An actuator's screw is driven through a ball clutch that slips on overload. This part is the clutch's core. Datum: the face of the screw's lock nut; z runs forward.
- Screw: 11.98 mm seat, 4×4×20 mm key centred at z 21, 14.98 mm shoulder at z 42.
- 11,350 N at rest passes between lock nut and shoulder, or into a 15×28 mm thrust washer at z 42.
- A gear with a 23.1 mm bore, z 19.5 to 27.9, turns on the part when slipping. It holds six 10 mm balls on a 19 mm radius.
- Springs press the balls forward with 460 N, between two plates that turn with the part. An M20×1 nut, z 0.6 to 6.6, sets them.
- Slip: 7.5 N m, both ways.
- From z 32.5 a wheel passes 11.35 mm from the axis.
- Greased; 8,000 a year.

Two duties meet here: letting go at 7.5 N m, and passing the standing load. For the first, a 50 mm flange has six cone seats of 120°, 5.6 mm across. Their 30° flanks alone give 460 N × tan 30° × 19 mm = 5.0 N m; friction adds to that, and the nut sets the rest.

For the second, the screw's shoulder presses on the front end with 11,350 / 43 mm² = 264 MPa, after chamfer and keyway. That and the balls ask for a hard surface, so I take 16MnCr5, case-hardened except at the thread, and grind it afterwards.

The part is turned from bar. The 20 mm stem is milled to two flats, 18 mm apart, on which the plates slide without turning. The gear runs on a 23 mm seat. In front of the flange the neck is 21 mm, which clears the passing wheel by 0.85 mm. The keyway runs right through, so it can be broached.

The model, in build123d:

```python
"""Clutch hub."""

import math
from build123d import *

DRIVE_KEY = (4, 20, 2.5)
HUB_L = 42
HUB_D = 20
HUB_AF = 18
HUB_BORE = 12.02
HUB_KEYWAY = 7.8
HUB_SEAT_D, HUB_SEAT_Z, HUB_FACE, HUB_FLANGE_D, HUB_FLANGE_T, HUB_NECK_D = 23, 19.2, 28, 50, 4, 21
BALLS = 6
BALL_R = 19
BALL_SEAT_D = 5.6
RAMP = 30
BALL_SEAT_DEPTH = BALL_SEAT_D / 2 * math.tan(math.radians(RAMP))
UP = (Align.CENTER, Align.CENTER, Align.MIN)


def polar(r, degrees):
    return r * math.cos(math.radians(degrees)), r * math.sin(math.radians(degrees))


BALL_PLACES = [polar(BALL_R, 360 * i / BALLS) for i in range(BALLS)]


def section(*points):
    """A face through (radius, z) points, to be revolved about z."""
    with BuildSketch(Plane.XZ) as sketch:
        Polygon(*points, align=None)
    return sketch.sketch


def discs(d, places=((0, 0),), z=0):
    """Circles on the level z, for bosses and holes."""
    with BuildSketch(Plane.XY.offset(z)) as sketch:
        with Locations(*places):
            Circle(d / 2)
    return sketch.sketch


def two_flats(play=0):
    """The section of the hub's stem, on which the pressure plates slide without turning."""
    with BuildSketch() as sketch:
        Circle((HUB_D + play) / 2)
        Rectangle(2 * HUB_D, HUB_AF + play, mode=Mode.INTERSECT)
    return sketch.sketch


bore, r, seat, flange, neck_r, back = HUB_BORE / 2, HUB_D / 2, HUB_SEAT_D / 2, HUB_FLANGE_D / 2, HUB_NECK_D / 2, HUB_FACE + HUB_FLANGE_T
with BuildPart() as hub:
    revolve(section((bore, 0.4), (bore + 0.4, 0), (r - 0.7, 0), (r, 0.7), (r, HUB_SEAT_Z), (seat, HUB_SEAT_Z), (seat, HUB_FACE), (flange, HUB_FACE),
                    (flange, back), (neck_r, back), (neck_r, HUB_L), (bore + 0.4, HUB_L), (bore, HUB_L - 0.4)), Axis.Z)
    extrude(discs(HUB_SEAT_D) - two_flats(), HUB_SEAT_Z, mode=Mode.SUBTRACT)
    Box(HUB_KEYWAY, DRIVE_KEY[0], HUB_L, align=(Align.MIN, Align.CENTER, Align.MIN), mode=Mode.SUBTRACT)
    with Locations((0, 0, HUB_FACE)), Locations(*BALL_PLACES):
        Cone(BALL_SEAT_D / 2, 0, BALL_SEAT_DEPTH, align=UP, mode=Mode.SUBTRACT)

result = hub.part
```
